A plunger switch has to be held level above a stainless plate, where it senses a moving part of a lid lock.

- Plunger axis: horizontal, 46 mm above the plate.
- Switch: M8 × 0.75 bush, 14 mm long, with a body 18 × 12 × 20 mm behind it. Two nuts, 13 mm across flats and 4 mm thick, clamp it and must allow about 2 mm of adjustment each way.
- Plunger force: 2 N along the axis. Allow 10 N for a careless hand.
- The switching point should not shift by more than 0.1 mm under the plunger force.
- Steam may leak nearby, and the plate gets hot.
- Each machine has two such switches: 1,200 a year.

Stiffness along the plunger matters more than strength here. A plain angle in 2 mm stainless 304, laser-cut and bent once, is enough, and it can be welded to the stainless plate.

The upright is 20 mm wide and 56 mm high, with an 8.2 mm hole at 46 mm. That leaves 5.9 mm of metal on each side of the hole and a full seat for the 13 mm nuts. With 2 mm of sheet and 8 mm of nuts on a 14 mm bush, 4 mm remains for adjustment.

The foot runs 22 mm back under the switch body, so it takes little extra floor. The inside bend radius is 2.5 mm.

At 2 N the tip moves 2 × 46³ / (3 × 193,000 × 13.3) = 0.025 mm. At 10 N the bending stress at the foot is 10 × 46 / 13.3 = 35 MPa, so a knock doesn't bend it.

CAD program (FreeCAD, mm):

```python
"""Switch bracket."""

import FreeCAD as App
import Part
from FreeCAD import Vector

PLATE_Z = 787
RING_Z = 831
RING_T = 4
TAB = 2
X, Y = Vector(1, 0, 0), Vector(0, 1, 0)


def strip(points, t, r):
    """The section of bent sheet, from the corners of its middle line."""
    # one square bend, with r as its inner radius
    a, b, c = points
    u = (a - b).normalize()
    v = (c - b).normalize()
    diagonal = (u + v).normalize()
    centre = b + (u + v) * (r + t / 2)
    inner = [centre - d * r for d in (v, diagonal, u)]
    outer = [centre - d * (r + t) for d in (u, diagonal, v)]
    a_in, a_out = a + v * (t / 2), a - v * (t / 2)
    c_in, c_out = c + u * (t / 2), c - u * (t / 2)
    section = [
        Part.LineSegment(a_in, inner[0]),
        Part.Arc(*inner),
        Part.LineSegment(inner[2], c_in),
        Part.LineSegment(c_in, c_out),
        Part.LineSegment(c_out, outer[0]),
        Part.Arc(*outer),
        Part.LineSegment(outer[2], a_out),
        Part.LineSegment(a_out, a_in),
    ]
    return Part.Face(Part.Wire([s.toShape() for s in section]))


POST_H = RING_Z - PLATE_Z
width = 20
t = TAB
hole = 8.2

high = POST_H + RING_T / 2
side = -width / 2
corners = [
    Vector(-t / 2, side, high + width / 2),
    Vector(-t / 2, side, t / 2),
    Vector(22, side, t / 2),
]
tab = strip(corners, t, 1.25 * t).extrude(Y * width)
tab = tab.cut(Part.makeCylinder(hole / 2, 3 * t, Vector(-2 * t, 0, high), X))

result = tab
Part.show(result)
```
